Top cover for the drum of a robot goalkeeper, used in sports halls and opened for service.

- It closes a drum 460 × 420 mm outside. From the middle, the flats lie at y ±210 and run to x ±62; corners of R120 turn through 35°, and flanks of R228 join them. The lid should end flush, without an edge that catches clothing.
- It rests on ribs just inside the drum's wall, which have M4 threads at (±56, −197) and (±77, 196).
- It must bear a resting hand or a dropped ball.
- Only 3 mm below it, on the middle line, the figure's stop arm swings past (y −90 to −70) and the switches' bracket stands (y −50). It must not be pressed onto them. Two steel uprights end 12 mm below it, at x ±62 to ±65 and y −102 to −7.
- Mains wiring runs below, so it needs an M4 earth stud, at (90, 110).
- The complete machine is rolled and lifted by hand; weight counts.
- Make 200 a year.

A flat sheet does this job. The ribs carry its rim most of the way round, so it needs no folded edge, and without one its outline can be exactly the drum's. It is laser cut from 5052 aluminium and powder coated.

I make it 2 mm thick to stiffen the wide unsupported middle. That weighs about 0.9 kg; the same thickness in steel would be nearly three times as heavy, high up on the machine.

On its own, the sheet is still too soft over the stop arm. About 150 N pressed on it there bends it the 3 mm down to the arm and the switches' bracket, and a ball dropped from a metre strikes with some 500 N. So two nylon strips, 90 × 20 mm and 11.5 mm thick, are bonded under it after coating, along x ±63.5 from y −100 to −10. They come to rest on the uprights after 0.5 mm, and cut the span over the arm from about 410 mm to 125 mm, for some 50 g.

On that span, 500 N at one point bends the sheet by 0.012 × 500 N × (125 mm)² / 52,400 N mm = 1.8 mm. The last figure is the stiffness of 2 mm aluminium; the factor is for a sheet that runs on past its supports, between 0.017 for loose edges and 0.007 for clamped ones. With the first 0.5 mm that makes 2.3 mm, so 0.7 mm stays free over the arm and the bracket.

Four 4.5 mm holes give the M4 screws 0.5 mm of play to meet the ribs' threads. With these screws out, the whole top is open. The earth stud has its own 4 mm hole, and the metal round it stays free of coating so that the contact is good.

CAD program (FreeCAD, mm):

```python
"""Lid."""

import math
import FreeCAD as App
import Part
from FreeCAD import Vector

DRUM_W, DRUM_D = 460, 420  # depth
BLEND_R, BLEND_ANGLE = 120, 35
LAND = 2  # flat between two rolled radii
BLEND_SIN, BLEND_COS = math.sin(math.radians(BLEND_ANGLE)), math.cos(math.radians(BLEND_ANGLE))
FLANK_R = (DRUM_D / 2 - BLEND_R * (1 - BLEND_COS) - LAND * BLEND_SIN) / BLEND_COS
FLAT_X = DRUM_W / 2 - BLEND_R * BLEND_SIN - LAND * BLEND_COS - FLANK_R * (1 - BLEND_SIN)
PLATE_T = 2
CLEARANCE = {3: 3.4, 4: 4.5, 5: 5.5, 6: 6.6, 8: 9}
RIB_FRONT = 47
RIB_LINE = 13
LID_EARTH = (90, 110)
EARTH_D = 4
REST_AT, REST_SIZE = (63.5, -55), (20, 90, 11.5)  # strips that come to rest on the uprights, 12 below the lid


def sin(angle):
    return math.sin(math.radians(angle))


def cos(angle):
    return math.cos(math.radians(angle))


def on_blend(angle, inset=0):
    """A point of the drum's front right corner."""
    return FLAT_X + (BLEND_R - inset) * sin(angle), BLEND_R - DRUM_D / 2 - (BLEND_R - inset) * cos(angle)


def rear_of(at):
    return at[0], -at[1]


LID_HOLES = [(RIB_FRONT + 9, RIB_LINE - DRUM_D / 2), rear_of(on_blend(8, RIB_LINE))]
LID_SCREWS = [(side * x, y) for side in (-1, 1) for x, y in LID_HOLES]


def drum_plan():
    blend = [on_blend(angle) for angle in (0, BLEND_ANGLE / 2, BLEND_ANGLE)]
    flank = (blend[2][0] + LAND * BLEND_COS, blend[2][1] + LAND * BLEND_SIN)
    start, middle, end = [Vector(x, y, 0) for x, y in blend]
    rear_start, rear_middle, rear_end = [Vector(x, -y, 0) for x, y in blend]
    flank_start, flank_end = Vector(*flank, 0), Vector(*rear_of(flank), 0)
    # front and right side; half a turn gives the rear and left side
    half = [
        Part.LineSegment(Vector(-FLAT_X, -DRUM_D / 2, 0), start).toShape(),
        Part.Arc(start, middle, end).toShape(),
        Part.LineSegment(end, flank_start).toShape(),
        Part.Arc(flank_start, Vector(DRUM_W / 2, 0, 0), flank_end).toShape(),
        Part.LineSegment(flank_end, rear_end).toShape(),
        Part.Arc(rear_end, rear_middle, rear_start).toShape(),
    ]
    other = [edge.rotated(Vector(0, 0, 0), Vector(0, 0, 1), 180) for edge in half]
    return Part.Face(Part.Wire(half + other))


lid = drum_plan().extrude(Vector(0, 0, PLATE_T))

holes = [Part.makeCylinder(CLEARANCE[4] / 2, PLATE_T + 2, Vector(x, y, -1)) for x, y in LID_SCREWS]
holes.append(Part.makeCylinder(EARTH_D / 2, PLATE_T + 2, Vector(*LID_EARTH, -1)))
lid = lid.cut(holes)

# nylon, bonded under the sheet; drawn in one with it
rests = [
    Part.makeBox(
        *REST_SIZE,
        Vector(side * REST_AT[0] - REST_SIZE[0] / 2, REST_AT[1] - REST_SIZE[1] / 2, -REST_SIZE[2]),
    )
    for side in (-1, 1)
]
lid = lid.fuse(rests).removeSplitter()

result = lid
Part.show(result)
```
